A slit rubber flap closes the front of a mulching deck. It hangs against a steel lip, and this piece presses it there and covers its top edge. Heights are from the lip's lower edge, x from the machine's middle, in mm.

- The lip is 8 mm thick, 57 high, and spans x −472 to 472 in three flat facets. The outer two turn back by 7.5 degrees at x ±190.
- The flap is 6 mm thick and level with the lip's top.
- Nine M8 screws with 16 mm washers go into the lip at height 27, x 0, ±125, ±225, ±350 and ±421.
- If the flap snags on a stump, the machine may drag on it with 4.8 kN, or 530 N a screw.
- It is the foremost edge, scraped by scrub and always wet. 200 a year.

Paint would be gone from this edge within weeks, so I use bare stainless steel, 2 mm thick and brushed, which can be scraped without rusting. It is laser-cut and folded.

The strip follows the lip's three facets with two gentle bends of 26 mm radius and covers nearly the lip's full height, so the rubber is pressed over a broad band and not only under the washers. The holes are 9 mm, plain clearance for M8.

Along the top a lid is folded back over rubber and lip, so that grass can't work in between them. It also stiffens the strip between screws, which are up to 125 mm apart. A single lid could not follow the facets, so there are three, each stopping 5 mm short of the corner. That lets the lids be folded first and the facets afterwards.

The model, in build123d:

```python
"""Clamp strip. z is the height above the ground with the deck raised, so the lip's lower edge lies at z 268; y runs to the machine's rear."""

import math
from build123d import *

def sin(degrees):
    return math.sin(math.radians(degrees))


def cos(degrees):
    return math.cos(math.radians(degrees))


def tan(degrees):
    return math.tan(math.radians(degrees))


SIDES = (1, -1)  # left, right
CLEAR = {3: 3.4, 4: 4.5, 5: 5.5, 6: 6.6, 8: 9, 10: 11, 12: 13.5, 16: 17}  # ISO 273 clearance holes
SKIN = 2
FRONT_Y, FRONT_HALF, FACET_X, FACET = -745, 472, 190, 7.5  # face of the clamp strip, in three facets
FLAP_T = 6
LIP_T = 8
LIP_Z = (268, 325)
STRIP_BOLTS_X, STRIP_BOLT_Z = (0, 125, 225, 350, 421), 295


def front_y(x, middle=FRONT_Y):
    """y of a line that follows the deck's three front facets."""
    return middle + max(abs(x) - FACET_X, 0) * tan(FACET)


def front_plane(x, z):
    """The clamp strip's face at x: its X runs to the left, its Z points forward."""
    turn = 0 if abs(x) < FACET_X else math.copysign(FACET, x)
    return Plane(origin=(x, front_y(x), z), x_dir=(cos(turn), sin(turn), 0), z_dir=(sin(turn), -cos(turn), 0))


def outline(*points, radius=0):
    """A polygon in the open sketch. A third number rounds that corner; radius rounds all the others."""
    face = Face(Wire.make_polygon([p[:2] for p in points]))
    for p in points:
        if r := p[2] if len(p) > 2 else radius:
            face = face.fillet_2d(r, [min(face.vertices(), key=lambda v: math.dist((v.X, v.Y), p[:2]))])
    return add(face)


def bore(d, at, along, depth, mode=Mode.SUBTRACT):
    """A round hole in the open part."""
    add(Solid.make_cylinder(d / 2, depth, Plane(origin=at, z_dir=along)), mode=mode)


def fold(plane, start, end, angle, radius, thick):
    """Adds a bend on the edge start-end of the sheet that lies on plane, and gives the plane of the flange beyond it.

    The flange lies to the left of the edge; a positive angle folds it up. The new plane's x runs along the edge from start, its y away from the bend."""
    a, b, up = plane.from_local_coords(start), plane.from_local_coords(end), plane.z_dir
    along = (b - a).normalized()
    centre = a + up * (thick + radius if angle > 0 else -radius)
    axis = Axis(centre, along if angle > 0 else -along)
    revolve(Face(Wire.make_polygon([a, b, b + up * thick, a + up * thick])), axis, abs(angle))
    turn = Axis((0, 0, 0), axis.direction)
    return Plane(origin=centre + (a - centre).rotate(turn, abs(angle)), x_dir=along, z_dir=up.rotate(turn, abs(angle)))


def flange(plane, width, length, thick):
    """A plain rectangular flange on a plane that fold gave."""
    add(Solid.make_box(width, length, thick, plane))


def folded(middle, radius, thick):
    """The section of a folded strip, from the corners of its middle line, in the open sketch. A third number is that corner's own radius."""
    points, radii = [Vector(p[:2]) for p in middle], [p[2] if len(p) > 2 else radius for p in middle]
    ways = [(b - a).normalized() for a, b in zip(points, points[1:])]
    faces = {1: [], -1: []}
    for point, radius, before, after in zip(points, radii, ways[:1] + ways, ways + ways[-1:]):
        mitre = (Vector(-before.Y, before.X) + Vector(-after.Y, after.X)) * (thick / 2 / (1 + before.dot(after)))
        turn = before.cross(after).Z
        for side, face in faces.items():
            corner = point + mitre * side
            face.append((corner.X, corner.Y, 0 if abs(turn) < 1e-9 else radius if turn * side > 0 else radius + thick))
    return outline(*faces[-1], *reversed(faces[1]))


def faceted(behind, thick, radius, zs, half=FRONT_HALF):
    """A sheet in the deck's three front facets, that far behind the strip's face."""
    middle, knee = FRONT_Y + behind + thick / 2, FACET_X - (behind + thick / 2) * tan(FACET / 2)
    end = middle + (half - knee) * tan(FACET)
    with BuildSketch(Plane.XY.offset(zs[0]), mode=Mode.PRIVATE) as section:
        folded([(-half, end), (-knee, middle), (knee, middle), (half, end)], radius, thick)
    extrude(section.sketch, amount=zs[1] - zs[0])


STRIP_BOLTS = sorted({s * x for s in SIDES for x in STRIP_BOLTS_X})


def strip_holes(d):
    for x in STRIP_BOLTS:
        face = front_plane(x, STRIP_BOLT_Z)
        bore(d, face.origin, -face.z_dir, 20)


top, relief = LIP_Z[1] - 1, 5
with BuildPart() as strip:
    faceted(0, SKIN, 26, (LIP_Z[0], top))
    strip_holes(CLEAR[8])
    outer = (FRONT_HALF - FACET_X) / cos(FACET) - 1
    for x, (start, end) in ((0, (relief - FACET_X, FACET_X - relief)), (FACET_X, (relief, outer)), (-FACET_X, (-outer, -relief))):
        lid = fold(front_plane(x, top).offset(-SKIN), (start, 0), (end, 0), -90, SKIN, SKIN)  # covers the flap's top edge
        flange(lid, end - start, FLAP_T + LIP_T, SKIN)

result = strip.part
```
